- Link between a servo and the front of a model helicopter's swashplate, pushing and pulling.
- Lower end: a plastic servo horn, 1.5 mm thick, with a 1.45 mm hole 11.3 mm from the servo's axis. The joint must turn freely there.
- Upper end: a nylon ball link with an M1.6 thread. Its ball's centre is 35.2 mm above the hole and 2.25 mm to one side of the horn's middle plane. The rod's end stops 7 mm short of that centre, and the link grips the last 4.5 mm.
- The servo stalls at 0.15 N m, so the rod sees 13.3 N either way with the horn level, and up to 18 N with the horn raised by its full 38 degrees, where its arm about the servo's axis is only some 8.3 mm.
- Its length is trimmed with hand tools when the swashplate is levelled.
- Needed: 1,000 a year.

A wire that hooks straight into the horn needs no screw or second ball. The rod is 1.4 mm stainless 304, which turns freely in the 1.45 mm hole.

A Z bend passes squarely through the horn. Its two legs are 4.2 mm apart, so the rising leg stands 2.1 mm from the horn's middle plane, almost under the ball. The lower leg runs on for 4.5 mm and keeps the rod from slipping out. The bends have a 1.4 mm centre-line radius, one wire diameter.

The rising leg is 28.2 mm long and ends in 6 mm of rolled M1.6 thread. Turning the link trims the length.

The offset sets the stress: 18 N x 2.1 mm = 38 N mm, or about 140 MPa in a straight wire. At the inside of the bend, whose radius is only one wire diameter, the curvature raises this about 1.62 times, to 227 MPa, and the direct push or pull adds 12 MPa. That makes some 239 MPa, and annealed 304 may yield at 205 MPa. The wire must therefore be ordered cold-drawn, with a yield of at least 350 MPa; it can still be bent this tightly. Buckling is remote, at roughly 290 N over 35 mm.

The part in build123d (millimetres):

```python
"""Front rod, about the middle of the horn's hole: the rod rises along x, and z runs along the hole toward the ball's side.
The places that set its length and lean are in the helicopter's axes, x aft and z up."""

import math
from build123d import *

SWASH_Z = 157.5
PLATE_T = 1.5
UPPER_Y = 8
UPPER_OUT = UPPER_Y + PLATE_T
BLOCK_BACK = 25
OUTER_R = 20
SWASH_INPUTS = (180, 300, 60)
ROD_IN = 7
ROD_D = 1.4
ROD_THREAD = 6
Z_BEND = 2.1
Z_BEND_R = 1.4
Z_TAIL = 4.5
SWASH_SERVO = (22.8, 12.2, 32.3, 27.8, 2.5, 6.8, 15.9, 6.1, 4)
TAIL_SERVO = (21.4, 10.4, 29.8, 26, 2, 6, 14, 5.2, 3)
HORN_R = 11.3
HORN_T = 1.5
HORN_TOP = 4.2
FRONT_SERVO_X, FRONT_SERVO_Z, REAR_SERVO_Y, REAR_SERVO_Z = -8.3, 122.3, 6.2, 128.4
X, Y, Z = Vector(1, 0, 0), Vector(0, 1, 0), Vector(0, 0, 1)


def at(point, z_dir=Z, x_dir=None):
    z_dir = Vector(z_dir).normalized()
    x_dir = Vector(x_dir) if x_dir is not None else (Y if abs(z_dir.X) > 0.9 else X)
    return Location(Plane(Vector(point), x_dir - z_dir * x_dir.dot(z_dir), z_dir))


def polar(r, degrees, z=0):
    return Vector(r * math.cos(math.radians(degrees)), r * math.sin(math.radians(degrees)), z)


def peg(start, way, d, mode=Mode.ADD):
    with Locations(at(start, way)):
        Cylinder(d / 2, way.length, align=(Align.CENTER, Align.CENTER, Align.MIN), mode=mode)


COLLAR_TOP, TAIL_COLLAR_TOP = (s[5] + s[8] for s in (SWASH_SERVO, TAIL_SERVO))
EAR_T = SWASH_SERVO[4]
SERVO_AXES = [Y, -X, -X]  # front, left, right
SERVO_ARMS = [-X, -Y, Y]
SERVO_AT = [Vector(FRONT_SERVO_X, -UPPER_OUT - EAR_T, FRONT_SERVO_Z), *[Vector(BLOCK_BACK + EAR_T, s * REAR_SERVO_Y, REAR_SERVO_Z) for s in (-1, 1)]]
HORN_HOLE = [p + a * (COLLAR_TOP + HORN_TOP - HORN_T / 2) + arm * HORN_R for p, a, arm in zip(SERVO_AT, SERVO_AXES, SERVO_ARMS)]
OUTER_BALL = [polar(OUTER_R, a, SWASH_Z) for a in SWASH_INPUTS]
ROD_SIDE = [-Y, -X, -X]  # the side of its horn on which each rod rises
ROD_FOOT = [h + s * Z_BEND for h, s in zip(HORN_HOLE, ROD_SIDE)]
SERVO_ROD_L = [round((b - f).length - ROD_IN, 1) for b, f in zip(OUTER_BALL, ROD_FOOT)]
SERVO_ROD_LEAN = [round(90 - (b - f).get_angle(s), 1) for b, f, s in zip(OUTER_BALL, ROD_FOOT, ROD_SIDE)]


def servo_rod_thread(k):
    """From the rod's end back."""
    way = Vector(1, 0, math.tan(math.radians(SERVO_ROD_LEAN[k]))).normalized()
    return [Z * Z_BEND + way * (SERVO_ROD_L[k] - back) for back in (0, ROD_THREAD)]


k = 0

end, run_out = servo_rod_thread(k)
with BuildPart() as rod:
    with BuildLine(Plane.XZ) as path:
        FilletPolyline((-Z_TAIL, -Z_BEND), (0, -Z_BEND), (0, Z_BEND), (end.X, end.Z), radius=Z_BEND_R)
    with BuildSketch(Plane((-Z_TAIL, 0, -Z_BEND), z_dir=X)):
        Circle(ROD_D / 2)
    sweep(path=path.wire())
    peg(end, run_out - end, 1.6)

result = rod.part
```
